One station after a lever's head has been stepped down by 6 mm, this upper tool presses the step again to set it, and flattens the limb beside it. The sheet is 1.5 mm mild steel, and 1.39 mm in the thinnest coil.

From the station's datum, the limb is about 24 mm wide and its middle runs from (78, 84) to (105, -60). The step begins at y = 55 and ramps down at 30° toward +y, over a matching lower steel. A 12 mm pilot at (38, 42) must stay clear. The tool bears against a backing plate 60.5 mm above the sheet's upper face in the shut die. It passes through a 25 mm punch plate and a 25 mm stripper that slides along it by 10 mm. The ram stops at a fixed height, 40 times a minute. One tool is needed a year.

Because the ram stops at a fixed height, the punch's length decides how hard the step is set. It is 60.5 mm long over the upper level and 66.5 mm over the head, with the 30° ramp between. By itself it would only touch a 1.5 mm sheet, and stay 0.11 mm off the thinnest coil, so it wouldn't set the step. A steel shim, with holes for the punch's screws, therefore lies between its back and the backing plate: 0.05 mm to begin with for a 1.5 mm coil, 0.16 mm for the thinnest, and more in steps of 0.05 mm at try-out until the step holds. Measure the coil first, as a shim for a thin one would overload the die on a thick one.

The ramp's corners have radii of 4.5 mm and 3 mm. The larger one goes round the outside of the sheet's bend, 1.5 mm more than the smaller, so the sheet is pressed at an even thickness.

In plan the punch is a leaning bar, 34 mm wide at the head and 38 mm at the other end. It follows the limb and stays well clear of the pilot. From the step its face runs on level past the limb's end at y = -60. A relief 2 mm deep from y = -77 to -27 would, with its sloping sides, keep the punch off the limb from y = -25 on, and leave the limb's last 35 mm unflattened.

D2 is drilled soft and hardened; then form and outline are wire cut, which suits a single piece. Two M6 screws pass up through it from sunk seats in the face, so the hard steel needs no thread.

The part in FreeCAD (millimetres):

```python
"""Setting punch. x and y run from the station's datum; z = 0 is its back, which bears on the backing plate through a shim, and the face looks down."""

import math
import FreeCAD as App
import Part
from FreeCAD import Vector

SHOE_T = 50
PARALLEL_H = 100
STRIP_T = 1.5
PITCH = 108
EDGE_R = 1.5  # corners of the punch's outline, which give no radius of their own
FACE_SCREWS = dict(setting=[(90, 25), (105, -95)])  # M6
JOGGLE_Y = 55
JOGGLE_DROP = 6
JOGGLE_ANGLE = 30
JOGGLE_R = 3
FORMS = {"setting": [(68, 84), (88, -112), (126, -112), (102, 84)]}
SUB_T = 32
DIE_T = 35
PUNCH_L = 63
PUNCH_ENTRY = 1
FACE_SCREW_SEAT = 46  # under the backing plate, which leaves room to regrind the punch
SHOE_TOP = PARALLEL_H + SHOE_T
SUB_TOP = SHOE_TOP + SUB_T
DIE_FACE = SUB_TOP + DIE_T
BACKING_Z = DIE_FACE - PUNCH_ENTRY + PUNCH_L
PLATE_Y = 228
METRIC = {6: (1, 6.6, 10, 5, 11)}
SEAT_R = 0.75


def profile(corners, radius=0):
    """The face inside corners (x, y) or (x, y, radius)."""
    points = [Vector(c[0], c[1], 0) for c in corners]
    radii = [(*c, radius)[2] for c in corners]
    ends = []  # where each corner's rounding starts and ends
    arcs = []
    for i, (p, r) in enumerate(zip(points, radii)):
        if not r:
            ends.append((p, p))
            arcs.append(None)
            continue
        u = (points[i - 1] - p).normalize()
        v = (points[(i + 1) % len(points)] - p).normalize()
        half = u.getAngle(v) / 2
        start = p + u * (r / math.tan(half))
        end = p + v * (r / math.tan(half))
        middle = p + (u + v).normalize() * (r / math.sin(half) - r)
        ends.append((start, end))
        arcs.append(Part.Arc(start, middle, end).toShape())
    edges = []
    for i, arc in enumerate(arcs):
        if arc:
            edges.append(arc)
        edges.append(Part.LineSegment(ends[i][1], ends[(i + 1) % len(ends)][0]).toShape())
    return Part.Face(Part.Wire(edges))


def bores(places, d, z0, z1):
    return [Part.makeCylinder(d / 2, z1 - z0, Vector(x, y, z0)) for x, y in places]


def seats(places, d, face, floor):
    holes = []
    for hole in bores(places, d, face, floor):
        rim = [e for e in hole.Edges if e.BoundBox.ZMin > floor - 0.1]
        holes.append(hole.makeFillet(SEAT_R, rim))
    return holes


def joggle_waste(level):
    """What the joggle takes, in y and z, from an upper steel whose face is at level."""
    first, second = JOGGLE_R + STRIP_T, JOGGLE_R
    y0 = JOGGLE_Y + first * math.tan(math.radians(JOGGLE_ANGLE / 2))
    y1 = y0 + JOGGLE_DROP / math.tan(math.radians(JOGGLE_ANGLE))
    far = level - DIE_T
    return [(-PLATE_Y, level), (y0, level, first), (y1, level - JOGGLE_DROP, second),
            (PLATE_Y, level - JOGGLE_DROP), (PLATE_Y, far), (-PLATE_Y, far)]


def along_x(section):
    """A bar along x with a section in (y, z)."""
    bar = profile(section).extrude(Vector(0, 0, 4 * PITCH))
    # x to y, y to z, z to x
    turn = App.Rotation(Vector(1, 1, 1), 120)
    return bar.transformed(App.Placement(Vector(-2 * PITCH, 0, 0), turn).toMatrix())


FORM_FACE = DIE_FACE + STRIP_T - BACKING_Z
FORM_L = JOGGLE_DROP - FORM_FACE


def form_punch(name):
    punch = profile(FORMS[name], EDGE_R).extrude(Vector(0, 0, -FORM_L))
    punch = punch.cut(along_x(joggle_waste(FORM_FACE)))
    holes = bores(FACE_SCREWS[name], METRIC[6][1], -FORM_L, 0)
    holes += seats(FACE_SCREWS[name], METRIC[6][4], -FORM_L, -FACE_SCREW_SEAT)
    for hole in holes:
        punch = punch.cut(hole)
    return punch


punch = form_punch("setting")

result = punch.removeSplitter()
Part.show(result)
```
